In a diesel engine's valve gear, this lever turns a pushrod's upward stroke into a valve's downward one.

All positions are from the axis of its fixed shaft, with the valve shut.

- Shaft: 23.96 mm diameter, with 28 mm of room along it between a stand and a circlip.
- Valve stem: 11 mm diameter, tip 68 mm to one side and 8 mm below the axis.
- Pushrod: 49.9 mm to the other side. It acts through a bought M10 adjusting screw, 40 mm long with a 10 mm ball, whose centre is 4.5 mm below the axis. A lock nut goes on top.
- The pushrod lifts 9 mm, 750 times a minute.
- Allow 2 kN at the valve tip.
- Oil comes up through the screw and spills from its top.
- Yearly need: 720.

C45 is strong enough, and its toe can be hardened by induction where it slides on the valve stem. The rocker is milled from flat bar, which avoids a forging die.

The toe is a 16 mm round centred level with the shaft, so it touches the tip 8 mm below the axis and slides smoothly, about 2.5 mm across it, through the 10° swing. The arms of 68 and 49.9 mm turn 9 mm of lift into about 12 mm at the valve.

The hub is 27.6 mm long in 28 mm of room and has a honed 24 mm bore. The arms are only 18 mm thick, which saves moving mass.

The screw's side carries more: 2 × 68 / 49.9 = 2.7 kN. Where that arm is about 14 mm high, some 30 mm from the shaft's axis, bending gives roughly 90 MPa.

A 4 mm hole in the top of the hub leads spilled oil into the bore.

The part in CadQuery (millimetres):

```python
"""Rocker."""

import cadquery as cq

CAM_Y = 118
ROCKER_Y = 68
ROCKER_ARM = CAM_Y - ROCKER_Y - 0.1
ROCKER_OIL_HOLE, ADJUSTER_SEAT = (0, 5, 19), (0, ROCKER_ARM, 22)
ROCKER_HALF = 13.8  # of its hub's length


def corner(y, z):
    """Selects the edge along x that lies nearest to this point of the flank."""
    return cq.selectors.NearestToPointSelector((0, y, z))


_, arm, top = ADJUSTER_SEAT
flank = (
    cq.Workplane("YZ")
    .polyline([(-ROCKER_Y, 8), (-6, 19.5), (arm - 14, top), (arm + 11, top), (arm + 11, 8), (arm - 20, 8), (0, -18), (-ROCKER_Y, -2)])
    .close()
    .extrude(9, both=True)
    .edges(corner(-6, 19.5)).fillet(30)
    .edges(corner(arm + 11, top) + corner(arm + 11, 8)).fillet(2)
    .edges(corner(arm - 20, 8)).fillet(8)
)
flank = (
    flank
    .union(cq.Workplane("YZ").center(-ROCKER_Y, 0).circle(16 / 2).extrude(9, both=True))
    .union(cq.Workplane("YZ").circle(38 / 2).extrude(9, both=True))
    .edges(corner(-61, -4) + corner(-11, -15) + corner(18.9, -1.6)).fillet(6.5)
)

rocker = (
    flank
    .union(cq.Workplane("YZ").circle(38 / 2).extrude(ROCKER_HALF, both=True))
    .cut(cq.Workplane("YZ").circle(24 / 2).extrude(ROCKER_HALF, both=True))
    .cut(cq.Workplane("XY", origin=ADJUSTER_SEAT).circle(10 / 2).extrude(-16))
    .cut(cq.Workplane("XY", origin=ROCKER_OIL_HOLE).workplane(offset=3).circle(4 / 2).extrude(-14))
)

result = rocker
```
